A toy crane is built from blocks, and this plate ties neighbouring blocks together in its base and roof.

- Datum: centre of the underside, z up.
- Below: studs 9.48 mm across and 4 mm high, centred at x ±8 and y ±8 and ±24. Any of them may be present, and each must be gripped as if it were 9.4 mm.
- Above: the next block rests at z = 8 and needs the same eight studs at the same places.
- Plates of the same kind lie beside it on a 32 x 64 mm grid, with 0.2 mm between them.
- Worst load: a crane pedestal on top brings a tilting moment of 334 N mm, when its raised boom is blocked or pushed level at the tip until the clutch of the luffing drive slips. The clutch slips at 200 N mm; the tip is then 97 mm above the boom's axle and 162 mm above this plate.
- Children press it on and pull it off by hand, indoors.
- 250,000 a year.

The grid fixes the outside at 31.8 x 63.8 x 8 mm, so the work is in the underside. At this volume it is moulded in ABS, in a plain two-plate mould without slides.

Ten tubes of 6.6 mm stand midway between neighbouring studs. With 16 mm pitch they leave 16 − 6.6 = 9.4 mm for each stud, which gives 0.08 mm of interference. Ribs 1.1 mm thick reach in from the walls to grip the outer sides, and others tie the outer tubes to the walls.

At the boom's tip the clutch slips under 200 / 97 = 2.06 N, which tilts the pedestal with 2.06 × 162 = 334 N mm. The tilting moment pulls on stud rows 16 mm apart with 334 / 16 = 21 N; the grip has to be proved by test.

Walls are 1.4 mm and the roof 1.5 mm. The studs are hollow right through, so they have walls of similar thickness and no thick lumps to sink. Corners have a radius of 7.6 mm and top edges 0.6 mm.

The model, in CadQuery:

```python
"""Wide plate."""

from math import radians, tan
import cadquery as cq

PITCH = 16  # stud pitch of large building blocks
PLATE = 8
GAP = 0.2  # between neighbouring blocks
CORNER = 7.6
EDGE = 0.6  # radius of top edges
DRAFT, CORE_DRAFT = 0.6, 1  # degrees
WALL = 1.4
ROOF = 1.5
RIB = 1.1
INSIDE_R, ROOT_R = 0.7, 0.35  # inside corners between walls, and at the roots of tubes and ribs
STUD_D = 9.48  # 0.08 more than the ribs and tubes leave it
STUD_H = 4
STUD_BORE = 7
GRIP_D = 9.4  # what ribs and tubes leave for a stud
TUBE_D = PITCH - GRIP_D
TUBE_BORE = 4.4
SLOPE = tan(radians(DRAFT))


def rod(d, z0, z1, lean=DRAFT):
    """Diameter d at z0, narrowing toward z1; it widens if lean is negative."""
    h = abs(z1 - z0)
    return cq.Solid.makeCone(
        d / 2, d / 2 - h * tan(radians(lean)), h, cq.Vector(0, 0, z0), cq.Vector(0, 0, 1 if z1 > z0 else -1)
    )


def stud_places(nx, ny):
    return [((i - (nx - 1) / 2) * PITCH, (j - (ny - 1) / 2) * PITCH) for i in range(nx) for j in range(ny)]


def at_places(shape, places):
    return cq.Workplane("XY").pushPoints(places).eachpoint(lambda loc: shape.moved(loc))


def footprint(nx, ny, inset=0):
    return (
        cq.Sketch()
        .rect(nx * PITCH - GAP - 2 * inset, ny * PITCH - GAP - 2 * inset)
        .vertices()
        .fillet(CORNER - inset)
    )


def grip_ribs(w, l, depth, places):
    """Ribs that hang from a ceiling at this depth, w by l at their feet."""
    return (
        cq.Workplane(cq.Plane((0, 0, depth), (1, 0, 0), (0, 0, -1)))
        .pushPoints(places)
        .rect(w + 2 * depth * SLOPE, l + 2 * depth * SLOPE)
        .extrude(depth, taper=DRAFT)
    )


def underside(nx, ny, depth):
    """The room under a block: what its walls, ribs and tubes leave."""
    places, reach = stud_places(nx, ny), 5
    x1, y1 = places[-1]
    between = stud_places(nx - 1, ny) + stud_places(nx, ny - 1)
    # from the wall, ribs reach the studs and tie the tubes between them
    grip, tie = (GRIP_D + reach) / 2, (TUBE_D + TUBE_BORE) / 4 + reach / 2

    def rows(n):
        return [((k - n + 1) * PITCH / 2, tie if k % 2 else grip) for k in range(2 * n - 1)]

    side_ribs = grip_ribs(
        reach, RIB, depth + 1, [(side * (x1 + off), y) for y, off in rows(ny) for side in (-1, 1)]
    )
    end_ribs = grip_ribs(
        RIB, reach, depth + 1, [(x, side * (y1 + off)) for x, off in rows(nx) for side in (-1, 1)]
    )
    tube = rod(TUBE_D, 0, depth + 1, -DRAFT).cut(rod(TUBE_BORE, 0, depth + 1))

    room = (
        cq.Workplane("XY")
        .placeSketch(footprint(nx, ny, WALL))
        .extrude(depth, taper=DRAFT)
        .faces(">Z")
        .edges()
        .fillet(INSIDE_R)
        .cut(side_ribs)
        .cut(end_ribs)
        .cut(at_places(tube, between))
    )

    def is_root(edge):
        """Upright edges where ribs meet walls and tubes, but not the free corners of ribs."""
        c = edge.Center()
        out = max(abs(c.x) - x1, abs(c.y) - y1)
        upright = abs(edge.endPoint().z - edge.startPoint().z) > 0.1
        return upright and out > (TUBE_D + TUBE_BORE) / 4 and abs(out - GRIP_D / 2) > 0.2

    ceiling = room.faces(">Z").edges().vals()
    roots = room.edges().filter(is_root).vals()
    return room.newObject(ceiling + roots).fillet(ROOT_R)


def block(nx, ny, height):
    places = stud_places(nx, ny)
    stud = (
        cq.Workplane(obj=rod(STUD_D, height, height + STUD_H, CORE_DRAFT))
        .edges(">Z")
        .fillet(0.4)
        .val()
    )
    stud_bore = rod(STUD_BORE, height + STUD_H, height - ROOF, CORE_DRAFT)
    return (
        cq.Workplane("XY")
        .placeSketch(footprint(nx, ny))
        .extrude(height, taper=DRAFT)
        .faces(">Z")
        .edges()
        .fillet(EDGE)
        .cut(underside(nx, ny, height - ROOF))
        .union(at_places(stud, places))
        .cut(at_places(stud_bore, places))
    )


result = block(2, 4, PLATE)
```
